Fourteen magnets of a small outrunner motor need a ring round them that holds them and closes their magnetic circuit. Heights are in mm above the motor's mounting face.
- Magnets: 0.92 g each, outer faces on a 34.1 diameter, from height 9 to 24, bonded in.
- The rotor's aluminium bell enters from above with a 34.06 spigot, from 24 to 26, and has a shoulder out to 37 at height 26. It is bonded too.
- Motor leads pass underneath, up to height 6.
- Balancing putty, about 1 thick, must find a place inside, clear of the magnets.
- Speed: 15,900 rpm. Outdoor use.
- We need 8,000 a year.

The ring has to conduct flux, so it is mild steel, coated against rust. It is turned and bored from tube, which wastes little metal on so thin a wall.

The bore is 34.1 mm, to suit magnets and spigot. The outside is 37 mm, flush with the bell, which leaves a wall of 1.45 mm. I estimate about 1.65 T in it, short of saturation; a first motor must confirm that.

Strength is no concern. At full speed each magnet presses outward with about 42 N, and with the ring's own mass this gives some 10 MPa of hoop stress.

The ring runs from height 7 to 26. The top 2 mm take the spigot, and a 0.3 mm chamfer in the bore guides it in. The lowest 2 mm form a lip below the magnets for the putty, and the leads still pass underneath.

The model, in CadQuery:

```python
"""Flux ring."""

import cadquery as cq

STATOR_D = 31
AIR_GAP = 0.25
MAGNET_T = 1.3
BELL_D, RING_Z, RING_TOP = 37, 7, 26
RING_BORE = STATOR_D + 2 * (AIR_GAP + MAGNET_T)
LEAD_IN = 0.3

ring = (
    cq.Workplane("XY")
    .workplane(offset=RING_Z)
    .circle(BELL_D / 2)
    .circle(RING_BORE / 2)
    .extrude(RING_TOP - RING_Z)
)
ring = ring.faces(">Z").edges(cq.selectors.RadiusNthSelector(0)).chamfer(LEAD_IN)
ring = ring.faces("<Z").edges(cq.selectors.RadiusNthSelector(-1)).chamfer(LEAD_IN)

result = ring
```
